We need a loose tray that catches leaks in the bottle well of a reagent injector. Make it for 200 units a year.

Measure from the well's floor, its centreline and the steel wall at its rear. Four round stops, 4.2 across and 10.5 high, locate the tray: two 144 in front of the wall at ±80, two 72 in front at ±120.

A bottle rack with a footprint of 80 deep × 214 wide stands in it, centred 72 in front of the wall. Syringes drip from 10.5 in front of the wall, at up to 90 either side of centre. A drip edge 220 wide ends 10 in front of the wall, 40 above the floor, and the tray must come out under it: up 15, forward, then up.

It must hold four spilled 60 mL bottles of dilute acid, peroxide or bleach, and be rinsed in a sink.

Polypropylene stands these dilute reagents and rinses clean. At 200 a year a vacuum-formed tray needs only a simple plug as its tool, where an injection mould would cost far more than the part justifies. A 2.5 mm sheet draws down to walls of about 2.

The rim is 140 × 236. It ends 2 mm from the rear wall, so its inner edge lies about 4 from the wall and both drip lines fall inside. Beside the stops the walls have about 1 mm of play.

The height of 22 keeps the rim at 37 when the tray is lifted by 15, under the drip edge. It holds about 134 × 230 × 20 = 0.6 L, against 0.24 needed.

The walls lean 5° so that the tray leaves the plug. The inside has 14 mm corners and a 5 mm radius at the floor, which help the sheet to draw evenly and leave a flat floor wide enough for the rack.

CAD program (FreeCAD, mm):

```python
"""Spill tray. The origin is the middle of its underside, on the well's floor and centreline, 72 in front of the rear wall;
x runs toward that wall, y across the well and z up."""

from math import radians, tan
import FreeCAD as App
import Part
from FreeCAD import Vector

TRAY_SIZE = (140, 236, 22)
TRAY_WALL = 2
TRAY_DRAFT = 5


def rounded_rectangle(length, width, radius, z):
    """A wire round the z axis at height z, with rounded corners."""
    x, y = length / 2 - radius, width / 2 - radius
    corners = [(x, y, 0), (-x, y, 90), (-x, -y, 180), (x, -y, 270)]
    arcs = [Part.makeCircle(radius, Vector(cx, cy, z), Vector(0, 0, 1), start, start + 90) for cx, cy, start in corners]
    edges = []
    for arc, following in zip(arcs, arcs[1:] + arcs[:1]):
        edges.append(arc)
        edges.append(Part.makeLine(arc.valueAt(arc.LastParameter), following.valueAt(following.FirstParameter)))
    return Part.Wire(edges)


def tray_form(grow=0, above=0):
    """The tray's hollow, from its floor to its rim; grow gives the outside, and above carries it on past the rim."""
    (length, width, high), lean = TRAY_SIZE, TRAY_SIZE[2] * tan(radians(TRAY_DRAFT))
    floor = TRAY_WALL - grow
    length -= 2 * (lean + floor)
    width -= 2 * (lean + floor)
    radius = 14 + grow
    top = high + above
    spread = (top - floor) * tan(radians(TRAY_DRAFT))
    form = Part.makeLoft([
        rounded_rectangle(length, width, radius, floor),
        rounded_rectangle(length + 2 * spread, width + 2 * spread, radius + spread, top),
    ], True, True)
    return form.makeFillet(5 + grow, [e for e in form.Edges if e.CenterOfMass.z < floor + 0.01])


tray = tray_form(TRAY_WALL).cut(tray_form(above=1))

result = tray
Part.show(result)
```
